Design the coil for one tooth of a servo motor's stator; there are twelve, 30° apart. At full speed the tooth carries a flux of 1.16 mWb peak at 250 Hz, and the coil should give about 46 V from it. It carries up to 6.1 A all the time.

The datum is the stack's front face, with z to the rear and x along the tooth from the motor's axis. The stack is 120 mm long. With its insulation the tooth is 6.9 mm wide, and rounded saddles carry the wire over both ends from 3 mm outside the iron. Cheeks limit the winding to x = 27.2 to 39.9.

Both ends must come out at the rear, at (40.4, 4) and (40.4, -7.5), and pass through a board that lies from z = 133 to 134.6. A 2.4 mm needle lays the wire, so neighbouring coils must leave it a lane. The yearly need is 60,000.

One turn gives 4.44 × 250 × 1.16 mWb = 1.29 V, so 46 V takes 36 turns. The wire is copper, 1.0 mm bare and 1.09 mm over its enamel. At 6.1 A it carries 7.8 A/mm², and its 10.3 m come to about 0.23 ohm cold.

The slot widens outward, so the layers get shorter as they pile up: 11, 11, 9 and 5 turns, all lying toward the outer cheek. Each layer lies in the hollows of the one below, at a pitch of 0.96 mm instead of 1.09. That keeps the lane to the next coil at 3.26 mm, enough for the needle.

The front end turns are plain half circles. The wire steps to its next place only at the rear, where turns ride over each other and the coil stands a little further out. Start and finish jog outward to their places and rise to z = 135.6, 1 mm through the board, for soldering.

The part in build123d (millimetres):

```python
"""Coil."""

from build123d import *

STACK_L = 120
LINER_OVER = 3
WIRE = 1.09
WIRE_PITCH, LAYER_PITCH, FIRST_TURN_R, FIRST_LAYER = 1.1, 0.96, 39.3, 4
LAYERS = [range(0, 11), range(10, -1, -1), range(0, 9), range(4, -1, -1)]  # places, from the yoke inward
LAYER_RIDE, TURN_RIDES = 0.2, {10: 0.7, 11: 1.3, 12: 0.5, 21: 0.6, 22: 1.2, 23: 0.4, 29: 0.1, 30: 1.3, 33: 0.9, 34: 1.2}
LEADS = [(40.4, FIRST_LAYER), (40.4, -7.5)]
LEAD_JOG = 4
REAR_CHEEK_H = 13
BOARD_T = 1.6
LEAD_OUT = 1


def coil_points():
    """The wire's way from start to finish; between points that are not in line along z it is an arc. The stack begins at z = 0."""
    turns = [(FIRST_TURN_R - (place + layer % 2 / 2) * WIRE_PITCH, FIRST_LAYER + layer * LAYER_PITCH, layer)
             for layer, places in enumerate(LAYERS) for place in places]
    front, rear, tip = -LINER_OVER, STACK_L + LINER_OVER, STACK_L + REAR_CHEEK_H + BOARD_T + LEAD_OUT
    crossings = [rear + layer * LAYER_RIDE + TURN_RIDES.get(k, 0) for k, (_, _, layer) in enumerate(turns[:-1])]
    wound = [spot for (x, y, _), start, stop in zip(turns, [rear, *crossings], [*crossings, rear])
             for spot in ((x, y, start), (x, y, front), (x, -y, front), (x, -y, stop))]
    start, finish = ([((x + u) / 2, (y + v) / 2, rear + LEAD_JOG / 2), (u, v, rear + LEAD_JOG), (u, v, tip)]
                     for (x, y, _), (u, v) in zip((wound[0], wound[-1]), LEADS))
    return start[::-1] + wound + finish


points = coil_points()
with BuildPart() as coil:
    with BuildLine():
        last = Line(*points[:2])
        for a, b in zip(points[1:], points[2:]):
            last = Line(a, b) if a[:2] == b[:2] else TangentArc(a, b, tangent=last % 1)
    with BuildSketch(Plane(points[0])):
        Circle(WIRE / 2)
    sweep()

result = coil.part
```
